A technician presses this hinged part to load a drive into a tray, then lets go, and it clamps the drive by two side holes.

Datum: a 3 mm hinge pin along y; x toward the drive, z up, y from the front support ear's rear face (mm).
- Rear ear's face: y 94.6. A middle ear, y 26.8 to 27.6, reaches down to z -3.8.
- Drive side: x 11.45. Holes: z -13.2, y 9.1 and 85.7.
- Carry two separate cone pegs with 2.0 tails. Their tips seat at x 13 and must draw back to x 9 or less.
- Frame surfaces available as stops: z -0.5 beyond x 8.3, and z 7.0 on the other side.
- Two springs, with 1.2 wire legs at y 44.6 and 62.6, close the part with 290 N mm, rising to 380 when open.
- Finger force: 30 N at most, on a comfortable edge.
- Conducts static; 100,000 a year.

Stiffness matters here, since separate springs supply the force. I choose 1.0 stainless 304, cut and folded in a progressive die and tumbled to take off the burrs.

A plate runs 5.7 below the hinge and passes under the middle ear. Cheeks at its ends carry the pin. Their toes stop the empty clip, and their heels stop it after 23° of travel, when the peg tips have drawn back to about x 8.3.

Two arms, 9 wide, reach down to the holes. With 11 N on each peg, 10.1 from the bend, the stress is 11 × 10.1 / 1.5 = 74 MPa. Countersunk holes take the pegs' tails for staking.

The finger pad is 30 wide and its edge is rolled. At 15 from the hinge, the open clip needs 380 / 15 = 25 N. Pairs of small lips, 1.7 apart, keep each spring leg in place.

CAD program (FreeCAD, mm):

```python
"""Clip, drawn with its plate level. x and z run from the hinge's axis, and the brief's y 0 lies at y 47.4.
In place the plate slopes up toward the drive, by 14 degrees when the clip is empty. The toes of its cheeks then meet the frame
at the brief's z -0.5, and their heels meet it at the brief's z 7.0 when the clip is pressed."""

import math

import FreeCAD as App
import Part
from FreeCAD import Vector

HALF = 101.6 / 2
PLUG_Y, BASE_Z = 147.1, 3
DRIVE_W = 69.85
DRIVE_H = 15
PEG_YS, PEG_Z = (PLUG_Y - 90.6, PLUG_Y - 14), BASE_Z + 3
T = 0.8
TAB_R = 2
ADAPTER_L = 141.2
STEP_Z = 27
SEAT_H = 0.7
ROOF_Z = BASE_Z + DRIVE_H + SEAT_H
EAR_YS = (47, 74.6, ADAPTER_L + 1.5 * T)
HINGE_X = -30.5
HINGE_Z = 19.2
HINGE_HOLE = 3.2
HINGE_Y = EAR_YS[0] - T / 2
CLIP_T = 1
CLIP_PLAY = 0.1
CLIP_LEAN, CLIP_BITE, CLIP_OPEN = 10, 4, 23
REST_LEAN = CLIP_LEAN + CLIP_BITE


def on_clip(x, z, lean):
    """(u, v) of the point that lies at (x, z) from the hinge while the clip leans so."""
    c, s = math.cos(math.radians(lean)), math.sin(math.radians(lean))
    return x * c + z * s, z * c - x * s


PLATE_V, PLATE_US, CHEEK_YS = -5.7, (-10, 2.7), (HINGE_Y + T + CLIP_PLAY + CLIP_T / 2, 140.6)
CHEEK_V = PLATE_V + 1.5 * CLIP_T
HEEL = [(*on_clip(x, STEP_Z - T - HINGE_Z - z, REST_LEAN - CLIP_OPEN), 1) for x, z in ((-13, 3), (-13, 0), (-10, 0))]
TOE = [(*on_clip(x, ROOF_Z - HINGE_Z, REST_LEAN), 0.8) for x in (5.2, 10)]
CHEEK = [(PLATE_US[0], CHEEK_V), (PLATE_US[0], CHEEK_V + 1), *HEEL, (-3, 3.7, 2), (2.8, 4, 2.5), *TOE, (9, -5.4, 0.8), (PLATE_US[1], CHEEK_V)]
CHEEK_SECTION = [(CHEEK_YS[0], CHEEK_V + 0.5), (CHEEK_YS[0], PLATE_V), (CHEEK_YS[1], PLATE_V), (CHEEK_YS[1], CHEEK_V + 0.5)]
ARM_U, ARM_L, ARM_W, ARM_LEAN, ARM_RELIEF = 3.9, 13, 9, 15, 2
ARM = [
    (0, PLATE_V),
    (ARM_U, PLATE_V),
    (ARM_U + ARM_L * math.sin(math.radians(ARM_LEAN)), PLATE_V - ARM_L * math.cos(math.radians(ARM_LEAN))),
]
LIP_U, LIP_YS = 8.2, (PEG_YS[0] + ARM_W / 2 + ARM_RELIEF, PEG_YS[1] - ARM_W / 2 - ARM_RELIEF)
LIP = [(PLATE_US[1], LIP_YS[0]), (LIP_U, LIP_YS[0], 1), (LIP_U, LIP_YS[1], 1), (PLATE_US[1], LIP_YS[1])]
RELIEFS = [(PLATE_US[1], LIP_YS[0] - ARM_RELIEF / 2), (PLATE_US[1], LIP_YS[1] + ARM_RELIEF / 2)]
WING_U, WING_YS, GUSSET, CURL_R, CURL = -15, (85, 115), 3, 1.2, 210
GUIDE_U, GUIDE_L, GUIDE_GAP, GUIDE_H, GUIDE_YS = -9, 6, 1.7, 1.9, (92, 110)
PEG_D = 2.2
CONE_DEPTH = 2
APEX_U, APEX_V = on_clip(HALF - DRIVE_W + CONE_DEPTH - HINGE_X, PEG_Z + PEG_D / 2 - HINGE_Z, CLIP_LEAN)
CONE_UP = on_clip(APEX_U - ARM_U, APEX_V - PLATE_V, ARM_LEAN)[1]
TAIL_HOLE = 2.1
TAIL_HEAD = 3.1


def outline(corners):
    """The face with these (u, v) corners; a third number rounds the corner."""
    points = [Vector(*c[:2]) for c in corners]
    bends = []
    for i, (p, corner) in enumerate(zip(points, corners)):
        if len(corner) == 2:
            bends.append([p])
            continue
        r = corner[2]
        back = (points[i - 1] - p).normalize()
        ahead = (points[(i + 1) % len(points)] - p).normalize()
        half = back.getAngle(ahead) / 2
        reach = r / math.tan(half)
        middle = p + (back + ahead).normalize() * (r / math.sin(half) - r)
        bends.append([p + back * reach, middle, p + ahead * reach])
    edges = []
    for bend, following in zip(bends, bends[1:] + bends[:1]):
        if len(bend) == 3:
            edges.append(Part.Arc(*bend).toShape())
        edges.append(Part.LineSegment(bend[-1], following[0]).toShape())
    return Part.Face(Part.Wire(edges))


def bent(points, t):
    """The section of a sheet whose middle line runs through the points."""
    points = [Vector(*p) for p in points]
    normals = [Vector(a.y - b.y, b.x - a.x).normalize() for a, b in zip(points, points[1:])]
    sides = []
    for side in (t / 2, -t / 2):
        start, end = points[0] + normals[0] * side, points[-1] + normals[-1] * side
        bends = []
        for p, m, n in zip(points[1:-1], normals, normals[1:]):
            corner = p + (m + n) * (side / (1 + m.dot(n)))
            bends.append((corner.x, corner.y, 1.5 * t - math.copysign(1, m.cross(n).z) * side))
        sides.append([(start.x, start.y), *bends, (end.x, end.y)])
    return outline(sides[0] + sides[1][::-1])


def prism(face, plane, amount):
    """The face extruded from the plane."""
    solid = face.extrude(Vector(0, 0, amount))
    solid.Placement = plane
    return solid


def across(x):
    return App.Placement(Vector(x, 0, 0), App.Rotation(Vector(1, 1, 1), 120))


def facing(y):
    return App.Placement(Vector(0, y, 0), App.Rotation(Vector(1, 0, 0), 90))


def level(z):
    return App.Placement(Vector(0, 0, z), App.Rotation())


def turned(profile):
    """A round piece about z, from its (radius, z) corners."""
    points = [Vector(r, 0, z) for r, z in profile]
    return Part.Face(Part.makePolygon([*points, points[0]])).revolve(Vector(0, 0, 0), Vector(0, 0, 1), 360)


def wing(end):
    """The clip's finger pad, as (u, y) corners."""
    root, (front, rear) = PLATE_US[0], WING_YS
    return [(root, rear + GUSSET), (root - GUSSET, rear, 3), (end, rear), (end, front), (root - GUSSET, front, 3), (root, front - GUSSET)]


def peg_seat(y):
    """Where a moving peg's shoulder lies on its arm."""
    arm = App.Placement(Vector(ARM_U, y, PLATE_V), App.Rotation(Vector(0, 1, 0), -ARM_LEAN))
    return arm * App.Placement(Vector(CLIP_T / 2, 0, CONE_UP), App.Rotation(Vector(0, 1, 0), 90))


def peened_tail(d):
    return [(0, -CLIP_T), (TAIL_HEAD / 2, -CLIP_T), (d / 2, (TAIL_HEAD - d) / 2 - CLIP_T), (d / 2, 0)]


t = CLIP_T
arm = prism(bent(ARM, t), facing(ARM_W / 2), ARM_W)
tip_u, tip_v = ARM[-1]
tip_edges = [e for e in arm.Edges if math.hypot(e.CenterOfMass.x - tip_u, e.CenterOfMass.z - tip_v) < 0.001]
arm = arm.makeFillet(TAB_R, tip_edges)
clip = prism(bent(CHEEK_SECTION, t), across(PLATE_US[0]), PLATE_US[1] - PLATE_US[0])
for y in PEG_YS:
    clip = clip.fuse(arm.translated(Vector(0, y, 0)))
clip = clip.fuse(prism(outline(LIP + wing(WING_U)), level(PLATE_V - t / 2), t)).removeSplitter()
for u, y in RELIEFS:
    clip = clip.cut(Part.makeCylinder(ARM_RELIEF / 2, 2 * t, Vector(u, y, PLATE_V - t)))
for y in CHEEK_YS:
    clip = clip.fuse(prism(outline(CHEEK), facing(y + t / 2), t))
clip = clip.removeSplitter()
clip = clip.cut(Part.makeCylinder(HINGE_HOLE / 2, PLUG_Y, Vector(0, 0, 0), Vector(0, 1, 0)))

curl_v = PLATE_V - CURL_R - t / 2
wing_end = Part.Face(
    Part.makePolygon(
        [
            Vector(WING_U, WING_YS[0], PLATE_V - t / 2),
            Vector(WING_U, WING_YS[1], PLATE_V - t / 2),
            Vector(WING_U, WING_YS[1], PLATE_V + t / 2),
            Vector(WING_U, WING_YS[0], PLATE_V + t / 2),
            Vector(WING_U, WING_YS[0], PLATE_V - t / 2),
        ]
    )
)
clip = clip.fuse(wing_end.revolve(Vector(WING_U, 0, curl_v), Vector(0, -1, 0), CURL)).removeSplitter()

# Two lips guide each spring's leg
for y in GUIDE_YS:
    for side in (-1, 1):
        slot_y = y + side * (GUIDE_GAP + 2 * t + GUIDE_H) / 2
        lip_y = y + side * (GUIDE_GAP + t) / 2
        u, v = GUIDE_U - GUIDE_L / 2, PLATE_V + t / 2
        clip = clip.cut(Part.makeBox(GUIDE_L, GUIDE_H, 3 * t, Vector(u, slot_y - GUIDE_H / 2, v - 1.5 * t)))
        clip = clip.fuse(Part.makeBox(GUIDE_L, t, GUIDE_H, Vector(u, lip_y - t / 2, v)))

tail = turned([*peened_tail(TAIL_HOLE), (0, 0)])
for y in PEG_YS:
    hole = tail.copy()
    hole.Placement = peg_seat(y)
    clip = clip.cut(hole)

result = clip.removeSplitter()
Part.show(result)
```
